- One channel of an eight-channel pipette: cylinder above, fitting for a disposable tip below, airtight between. 160,000 a year.
- Datum: lower ends of a latched tip's three claws, up positive.
- Tip: the claws' ends lie on 5.1 mm diameter and must spread to pass, then stand on the fitting. They need 0.25 mm of overtravel. The tip's bore is 5.1 mm from −1.3 to −3.0, then about 4.74 mm at −4.3, where a 3 × 1 mm O-ring should be squeezed 15%.
- A release sleeve, 5.84 mm bore, slides down 5 mm from +2.7 and spreads the claws.
- Housing: two halves that meet on the row's centre line; a shelf 1.15 mm thick from +39.3, with 7.52 mm holes at 9 mm pitch and keyways 2.12 × 8.7 mm.
- Piston: 5.05 mm, its end moving between +40.1 and +22.1. Its 5 × 1 mm O-ring wants 13.5% squeeze, under a 6.6 mm spring.
- A snap cover at +48.3 hooks under something 5.5 mm lower, 10.4 mm across.
- Sample vapour, ethanol.

Cylinder and fitting are one piece, so the air path has no joint to leak. PVDF resists the vapour and ethanol.

**Fitting.** Two lands, about 4.7 and 5.05 mm, guide the tip. A flare to 5.7 mm spreads the claws, which close over a sloped shoulder and stand on it; the flare also stops the tip after its 0.25 mm of overtravel. Above a waist for the closed claws the stem is 5.7 mm again, so the sleeve slides on it. The O-ring sits in a 3.04 mm groove: (4.74 − 3.04) / 2 = 0.85 mm, a 15% squeeze.

**Cylinder.** The 9 mm pitch allows 8.76 mm outside. A 6.78 mm gland gives the piston's seal its squeeze and leaves 1 mm of wall. The bore's floor is 1.6 mm below the piston's lowest point. A keyed groove fits the shelf, and two ears take the cover's hooks.

**Moulding.** A split mould leaves a seam, which would leak under a seal. The lower core pin therefore stands in a cup that forms the lands without one, and the O-ring groove is turned afterwards.

CAD program (OpenSCAD, mm):

```openscad
// Tip cone, fitting downward. The brief's datum, the ends of the latched claws, is at z = -17.5 here.
// SILL_Z, FITTING_Z, LATCH_Z, TIP_SEAL_Z, LAND_Z, FLARE_Z and MODULE_Z count from the tip's lower end;
// SHELF_Z, CYLINDER_Z, SUMP_Z, GLAND_Z and CYLINDER_TOP count from z = 0, which is MODULE_Z above that end.

$fn = 96;
eps = 0.01;

SILL_Z = 57.2;
FITTING_Z = 51.5;
LATCH_Z = 58.5;
TIP_SEAL_Z = 54.2;
LAND_Z = 55.5;
FLARE_Z = 58.2;
OVERTRAVEL = 0.25;  // a tip goes so far past its latched place, for the claws to swing in
TIP_BORE_R = 2.37;
CLAW_R = 2.55;
STEM_R = 2.85;
TIP_PLAY = 0.02;
TIP_GROOVE_R = TIP_BORE_R - 0.85;  // the O-ring is squeezed 15%
TIP_GROOVE_W = 1.3;
MODULE_Z = 76;
SHELF_Z = 21.6;
CYLINDER_Z = 1.5;
SUMP_Z = 3;
GLAND_Z = 24.6;
CYLINDER_TOP = 30.8;
KEY_W = 2;
KEY_L = 8.4;
BARREL_R = 3.7;
GLAND_R = 3.39;
RING_T = 1.2;
EAR_H = 5.5;

// Revolves (radius, z) corners about Z.
module turned(points) {
    rotate_extrude() polygon(points);
}

module tube(inner, outer, z0, z1) {
    turned([[inner, z0], [outer, z0], [outer, z1], [inner, z1]]);
}

module slab(x0, x1, width, z0, z1) {
    translate([x0, -width / 2, z0]) cube([x1 - x0, width, z1 - z0]);
}

// The tip's bore from the sill down: upper land, lead-in for the O-ring, and the land that seals and guides the nose.
tip_seat = [
    [CLAW_R, SILL_Z],
    [CLAW_R - 0.02, LAND_Z],
    [TIP_BORE_R + 0.01, LAND_Z - 0.55],
    [TIP_BORE_R - 0.03, FITTING_Z + 0.45]
];

grooved = true;

end = FITTING_Z - MODULE_Z;
seal = TIP_SEAL_Z - MODULE_Z;
flare = FLARE_Z - MODULE_Z;
latch = LATCH_Z - MODULE_Z;
lands = [for (i = [len(tip_seat) - 1 : -1 : 0])
    tip_seat[i] + [-TIP_PLAY, -0.05 + OVERTRAVEL - MODULE_Z]];

// Clip fitting, of no standard, in one with the cylinder. Two lands guide the tip; the flare spreads its claws,
// and stops its sill once they are past the sloped shoulder
module fitting() {
    difference() {
        turned(concat(
            [[0, end], [2, end]],
            lands,
            [
                [STEM_R, flare],
                [STEM_R, latch - 0.1],
                [CLAW_R - 0.15, latch + 0.05],
                [CLAW_R - 0.15, latch + 0.3],
                [STEM_R, latch + 2],
                [STEM_R, CYLINDER_Z + eps],
                [0, CYLINDER_Z + eps]
            ]
        ));
        if (grooved)
            tube(TIP_GROOVE_R, 3, seal - TIP_GROOVE_W / 2, seal + TIP_GROOVE_W / 2);
    }
}

// Cylinder with a keyed groove that fits the shelf, and two ears
module barrel() {
    turned([
        [0, CYLINDER_Z],
        [BARREL_R, CYLINDER_Z],
        [BARREL_R, SHELF_Z - 1.6],
        [4.38, SHELF_Z - 1],
        [4.38, SHELF_Z - 0.1],
        [4.1, SHELF_Z + 0.15],
        [BARREL_R, SHELF_Z + 0.15],
        [BARREL_R, SHELF_Z + 1.4],
        [4.38, SHELF_Z + 1.4],
        [4.38, CYLINDER_TOP],
        [0, CYLINDER_TOP]
    ]);
    slab(-KEY_W / 2, KEY_W / 2, KEY_L, SHELF_Z - 0.5, SHELF_Z + 1.5);
    slab(-2, 2, 10.4, CYLINDER_TOP - EAR_H, CYLINDER_TOP - EAR_H + RING_T);
}

// Air passage, bore and gland
module bore() {
    turned([
        [0, end - eps],
        [0.72, end - eps],
        [0.72, end],
        [0.62, latch + 2],
        [1.35, latch + 3],
        [1.55, SUMP_Z - 1],
        [2.6, SUMP_Z],
        [2.8, GLAND_Z],
        [GLAND_R, GLAND_Z],
        [GLAND_R, GLAND_Z + 0.75],
        [3.5, GLAND_Z + 0.95],
        [3.56, CYLINDER_TOP],
        [3.56, CYLINDER_TOP + eps],
        [0, CYLINDER_TOP + eps]
    ]);
}

difference() {
    union() {
        fitting();
        barrel();
    }
    bore();
}
```
